A camera gimbal pans under a drone, with its leads running through the hollow pan motor. Turned too far, the leads would wind up. This part sets the end of travel.

- It stays still, clamped between the gimbal's mounting plug and the fixed face of the pan motor.
- Motor: 40 mm across, 8 mm bore for the leads, four M3 threads 6 mm deep on a 20 mm circle, at 45 degrees to the flight direction. The M3 x 8 screws first pass 1.5 mm of plug.
- The turning arm carries an upright 3 mm steel dowel, 24 mm from the axis. It stands straight aft of the axis when the camera looks ahead, and its tip ends 1 mm above the motor's fixed face.
- To balance the gimbal, the arm can be shifted on its motor by up to 1.5 mm fore or aft, and the dowel moves with it.
- The camera must pan 150 degrees each way and be stopped within 5 degrees more.
- The motor pushes with up to 0.25 N m.
- Needed: 120 a year.

Everything lies in one plane, so a flat plate does it: laser-cut from 1.5 mm 6061-T6 and deburred, with no bending. With the plug's 1.5 mm, the M3 x 8 screws still reach 5 mm into the motor's 6 mm threads.

The body is a 40 mm disc that matches the motor, with the 8 mm bore and four 3.4 mm holes. One lug points forward, opposite the dowel's middle position, and reaches a radius of 27 mm. The dowel runs between 22.5 and 25.5 mm. With the arm shifted either way it stays between 21 and 27 mm, so it clears the disc and its full width meets the lug's side. Its tip overlaps 1 mm of the plate's thickness.

The lug's angle sets the travel. The dowel's own half width takes 3.6 degrees at that radius. Allowing 150 degrees plus 3 to spare leaves 180 - 150 - 3 - 3.6 = 23.4 degrees for the lug on each side of straight ahead. Shifting the arm moves the stop by less than 0.3 degrees.

At the stop the motor presses hardest with the dowel shifted inward: 0.25 / 0.0225 = 11 N, which is little for a lug this wide.

The part in OpenSCAD (millimetres):

```openscad
// Pan stop. Clamped between the plug and the pan motor; the pan arm's dowel meets the sides of its lug.

$fn = 180;

PLATE = 1.5;
M3_CLEAR = 3.4;
DRIVE_D = 40;
DRIVE_PCD = 20;
DRIVE_BORE = 8;
PAN_RANGE = 150;
STOP_D = 3;
STOP_R = 24;
STOP_REACH = 27;
STOP_OVER = 3;
STOP_HALF = asin(STOP_D / 2 / STOP_R);

function polar(radius, angle) = [radius * cos(angle), radius * sin(angle)];

// The plate's disc, with holes for the motor's four screws and the leads.
module yoke_eye() {
    difference() {
        circle(d = DRIVE_D);
        circle(d = DRIVE_BORE);
        for (angle = [45 : 90 : 315])
            translate(polar(DRIVE_PCD / 2, angle))
                circle(d = M3_CLEAR);
    }
}

half = 180 - PAN_RANGE - STOP_OVER - STOP_HALF;

module lug() {
    intersection() {
        polygon([
            polar(DRIVE_D / 2 - 1, -half - 90),
            polar(DRIVE_D, -half - 90),
            polar(DRIVE_D, half - 90),
            polar(DRIVE_D / 2 - 1, half - 90)
        ]);
        circle(r = STOP_REACH);
    }
}

linear_extrude(height = PLATE)
    union() {
        lug();
        yoke_eye();
    }
```
